Needed: the block that joins both legs of a powered exoskeleton to its back frame, five a year. The datum is the midpoint between the two hip roll axes, which run fore and aft at ±105 mm.
- Each hip knuckle is 49 mm long over its bush flanges and turns on a 20 mm pin. Its stop flats need a flat face 27 mm inboard of the axis.
- On one leg, 1.1 kN acts 185 mm ahead of the datum.
- A rubber buffer, 40 mm across, then pushes inward with 2.7 kN, 56 mm below the axis. Its seat is at ±43 mm, and it has an M8 stud.
- The back frame bolts on in front, 36 mm ahead: M8 at ±32, 3 below and 55 above; dowels 26 above.
- An oil manifold stands 77 mm above: M6 at ±16, 25 behind.
- A hose bracket hangs 25 mm below: M6 in the middle, 13 ahead and 25 behind.
- A cable clamp sits on the wearer's left, on a face at 45 mm: M4, 21 behind and 47 above.

The offset load is what sets the depth. 1.1 kN × 185 mm = 204 N·m tries to tip each roll pin, so I make the forks 72 mm deep. Their cheeks' middles are then 61 mm apart, and the tipping puts 3.4 kN on each. The front cheek also takes half of the 1.1 kN, and half of the buffer's 2.7 kN sideways: 4.1 kN in all. On an 11.35 mm cheek and a 20 mm pin that is 18 MPa.

Each fork slot is 49.3 mm wide, which leaves the knuckle 0.15 mm of play at each end, and its floor is the stop face.

The buffers push on two lugs under the block, 14 mm thick and 72 wide. At the root, 31 mm above the push, 2.7 kN gives 84 N·m and 36 MPa. Radii of 10.5 mm ease the corner.

A central tower carries the frame's screws and the manifold. A window through the middle and two 24 mm holes take out idle metal, and 10 mm stays below the window for the bracket's threads. All this is one profile in 7075-T6, milled from the front, with the forks cut from the ends.

CAD program (CadQuery, mm):

```python
"""Pelvis. About the middle of the line between the two roll axes. Two lugs under it carry the roll buffers."""

from math import cos, radians, tan
import cadquery as cq


def cosd(angle):
    return cos(radians(angle))


SIDES = {"left": 1, "right": -1}  # the wearer's left is +x
THIGH, SHANK, ANKLE_Z = 460, 400, 90
ROLL_X = 105
PELVIS_Y = 185
HIP_POSE, KNEE_POSE = 9, 14
HIP_Z = ANKLE_Z + THIGH * cosd(HIP_POSE) + SHANK * cosd(KNEE_POSE - HIP_POSE)
PITCH = {4: 0.7, 6: 1, 8: 1.25}
LEAD_IN = 0.5
DOWEL_D = 6
DOWEL_DEPTH = 8
HIP_BORE, HIP_FLANGE_T, HIP_HALF, HIP_FORK = 20, 1.5, 23, 36
END_PLAY = 0.15
HIP_CROTCH = 27
ROLL_BUFFER_H = 40
ROLL_LEVER = 56
HORN_FACE, HORN_END, BUFFER_LUG_T = 22, 78, 14
BUFFER_LUG_X = ROLL_X - HORN_FACE - ROLL_BUFFER_H

SPINE_REAR = 149
PELVIS_TOP = 1020
PELVIS_SCREWS = [(x, SPINE_REAR, z) for x in (-32, 32) for z in (940, 998)]  # their heads are sunk in the back frame
PELVIS_DOWELS = [(x, SPINE_REAR, 969) for x in (-32, 32)]
MANIFOLD_SCREWS = [(x, 210, PELVIS_TOP) for x in (-16, 16)]
PELVIS_UNDER = -25
HOSE_BRACKET_SCREWS = [(0, y - PELVIS_Y) for y in (172, 210)]
LEAD_CLIP_SCREW = [(45, 206, 990)]

end, top, gap = ROLL_X + HIP_HALF, PELVIS_TOP - HIP_Z, HIP_HALF + HIP_FLANGE_T + END_PLAY
here = cq.Vector(0, -PELVIS_Y, -HIP_Z)


def holes(body, spots, way, *steps):
    """Stepped holes, (diameter, depth) by (diameter, depth), each into the face that looks toward its way."""
    profile, floor = [(0, 0)], 0
    for d, depth in steps:
        profile += [(d / 2, -floor), (d / 2, -depth)]
        floor = depth
    profile.append((0, -floor - steps[-1][0] / 2 / tan(radians(59))))
    drill = cq.Workplane("XZ").polyline(profile).close().revolve(360, (0, 0, 0), (0, 1, 0)).val()
    for at in spots:
        body = body.cut(drill.moved(cq.Plane(origin=cq.Vector(*at) + here, normal=way).location))
    return body


def tap(body, spots, way, d, reach):
    """Thread and tapping drill, for screws that reach this far into the part."""
    pitch = PITCH[d]
    depth = reach + 2 * pitch
    return holes(body, spots, way, (d, depth), (round(d - pitch + 0.01, 1), depth + 2 * pitch))


# (x, z, radius) of the corners on the +x side
half = [
    (BUFFER_LUG_X - BUFFER_LUG_T, PELVIS_UNDER, 10.5),
    (BUFFER_LUG_X - BUFFER_LUG_T, -HORN_END, 6),
    (BUFFER_LUG_X, -HORN_END, 0),
    (BUFFER_LUG_X, PELVIS_UNDER, 10.5),
    (end, PELVIS_UNDER, 22),
    (end, 25, 22),
    (45, 25, 16),
    (45, top, 4),
]
corners = half + [(-x, z, radius) for x, z, radius in reversed(half)]

body = cq.Workplane("XZ").polyline([(x, z) for x, z, _ in corners]).close().extrude(HIP_FORK, both=True)
for x, z, radius in corners:
    if radius:
        body = body.edges(cq.selectors.NearestToPointSelector((x, 0, z))).fillet(radius)

# window in the middle
window = cq.Workplane("XY").box(44, 2 * HIP_FORK, 67).edges("|Y").fillet(11)
body = body.cut(window.translate((0, 0, 18.5)))

# forks for the hips, with a lead-in at both ends of their bores
r = HIP_BORE / 2
bore = (
    cq.Workplane("XY")
    .polyline([
        (0, HIP_FORK),
        (r + LEAD_IN, HIP_FORK),
        (r, HIP_FORK - LEAD_IN),
        (r, LEAD_IN - HIP_FORK),
        (r + LEAD_IN, -HIP_FORK),
        (0, -HIP_FORK),
    ])
    .close()
    .revolve(360, (0, 0, 0), (0, 1, 0))
)
for sign in SIDES.values():
    slot = cq.Workplane("XY").box(2 * HIP_CROTCH, 2 * gap, 60)
    body = body.cut(slot.translate((sign * ROLL_X, 0, 0)))
    body = body.cut(bore.translate((sign * ROLL_X, 0, 0)))

# lightening holes
body = body.cut(cq.Workplane("XZ").pushPoints([(-57, 0), (57, 0)]).circle(12).extrude(HIP_FORK, both=True))

# roll buffer screws, through both lugs
body = body.cut(
    cq.Workplane("YZ", origin=(0, 0, -ROLL_LEVER)).circle(4).extrude(BUFFER_LUG_X, both=True)
)

# hose bracket threads, right through into the window
body = body.cut(
    cq.Workplane("XY", origin=(0, 0, PELVIS_UNDER)).pushPoints(HOSE_BRACKET_SCREWS).circle(3).extrude(10)
)

body = tap(body, PELVIS_SCREWS, (0, -1, 0), 8, 30 - 16)
body = tap(body, LEAD_CLIP_SCREW, (1, 0, 0), 4, 10 - 2)
# Each dowel hole has a floor, so that no pin can walk out.
body = holes(body, PELVIS_DOWELS, (0, -1, 0), (DOWEL_D, DOWEL_DEPTH + 0.4), (DOWEL_D - 0.2, DOWEL_DEPTH + 1.2))
body = tap(body, MANIFOLD_SCREWS, (0, 0, 1), 6, 30 - 20)

result = body
```
